In the heel of a prosthetic leg, two chains pull down on a compression spring. Your part is the pull rod between them. Take the lower face of the cage's bush as datum, with the spring at rest.

The bush is plastic, 8 mm bore and 5.5 mm long, with a 15 mm flange; the rod slides in it, and at rest something on the rod must land on that flange. Above, the spring's cap ends in a 16 mm stem at 31.2 mm height, through which an M5 screw reaches 10 mm further down. Below, a rocker tilts 6 degrees each way on a 5 m6 dowel, 5.9 mm under the datum. It is 9 mm high and has a 12.5 mm hole for the rod's end.

The stroke is 25.2 mm, and the pull rises to 1,360 N at every full stroke. Dust and some damp. Two a year.

A rod with a thicker end covers it, turned from 7075-T6 bar, with thread and rod first and the cross hole drilled and reamed in a jig.

The rod is 7.96 mm across and runs in the 8 mm bush. It is 31.2 mm long, so the cap's stem sits on its end while the lower head touches the bush's flange: that contact is the rest stop. The M5 thread is 11.5 mm deep for 10 mm of screw. Round it the rod is weakest, with 30 mm² left, and 1,360 N gives 45 MPa.

The head is 11 mm across and 12 mm long. It fills the rocker's 12.5 mm hole closely and still lets it tilt 6 degrees. A 4.98 mm hole takes the dowel as a press fit, so the dowel stays put and the rocker turns on it. Three millimetres of metal remain on either side of it.

The model, in build123d:

```python
"""Plunger. z runs up the rod; the brief's datum, the lower face of the cage's bush, is at z = -57."""

import math
from build123d import *

SHANK_LENGTH = 320
PITCH = {2: 0.4, 3: 0.5, 4: 0.7, 5: 0.8, 6: 1, 8: 1.25}
HARD_DOWEL_TIGHT = 4.98
FRAME_LOW = -161
SOCKET_THICK = 14
FORK_Y = FRAME_LOW - SOCKET_THICK / 2
HEEL_Y = 25
CAGE_FLOOR = -51
CAGE_END = -56
SPRING_TRAVEL = 25.2
ROD_D = 8
ROD_THREAD = 11.5
EYE_D = 11
EYE_LONG = 12
PIN_D = 5
CHAIN_PITCH = 14
CHAIN_LINKS = 5
EYE_SPREAD, HEEL_SPREAD = 12, 22  # half the distance between the two chains, at the rocker and at their lower ends
ROD_END = CAGE_FLOOR + SPRING_TRAVEL
EYE_TOP = CAGE_END - 1
CHAIN_DROP = math.sqrt((CHAIN_LINKS * CHAIN_PITCH - PIN_D - 0.15) ** 2 - (HEEL_SPREAD - EYE_SPREAD) ** 2)
HEEL_DROP = HEEL_Y - SHANK_LENGTH - FORK_Y
EYE_Z = HEEL_DROP + CHAIN_DROP
FLIP = Rot(180, 0, 0)
FACING = {"+x": Rot(0, 90, 0), "-x": Rot(0, -90, 0), "+y": Rot(-90, 0, 0), "-y": Rot(90, 0, 0), "+z": Rot(0, 0, 0), "-z": FLIP}


def section(points):
    """The half section of a turned piece, from (diameter, z) pairs; a third number chamfers that corner."""
    return Face(Wire.make_polygon([(r, 0, z) for r, z in chamfered(points)]))


def chamfered(points):
    flat, out = [Vector(p[0] / 2, p[1]) for p in points], []
    for k, (point, corner) in enumerate(zip(points, flat)):
        ends = [flat[k - 1], flat[(k + 1) % len(flat)]]
        out += [corner + (end - corner).normalized() * point[2] for end in ends] if len(point) > 2 else [corner]
    return [(p.X, p.Y) for p in out]


def spot(x, y, z, facing):
    return Pos(x, y, z) * FACING[facing]


def bored(*points):
    """Takes a turned hollow out, down from each current location."""
    add(Solid.revolve(section([(0, points[0][1]), *points, (0, points[-1][1])][: len(points) + 1 + bool(points[-1][0])]), 360, Axis.Z), mode=Mode.SUBTRACT)


def hole(d, deep):
    bored((d, 0), (d, -deep))


def tapped(d, deep):
    core, end = d - PITCH[d], deep + 2 * PITCH[d]
    bored((d, 0), (d, -deep), (core, -deep), (core, -end), (0, -end - 0.3 * core))


with BuildPart() as plunger:
    revolve(section([(0, ROD_END), (ROD_D - 0.04, ROD_END, 0.3), (ROD_D - 0.04, EYE_TOP), (EYE_D, EYE_TOP), (EYE_D, EYE_TOP - EYE_LONG, 1), (0, EYE_TOP - EYE_LONG)]), Axis.Z)
    with Locations((0, 0, ROD_END)):
        tapped(5, ROD_THREAD)
    with Locations(spot(EYE_D, 0, EYE_Z, "+x")):
        hole(HARD_DOWEL_TIGHT, 2 * EYE_D)

result = plunger.part
```
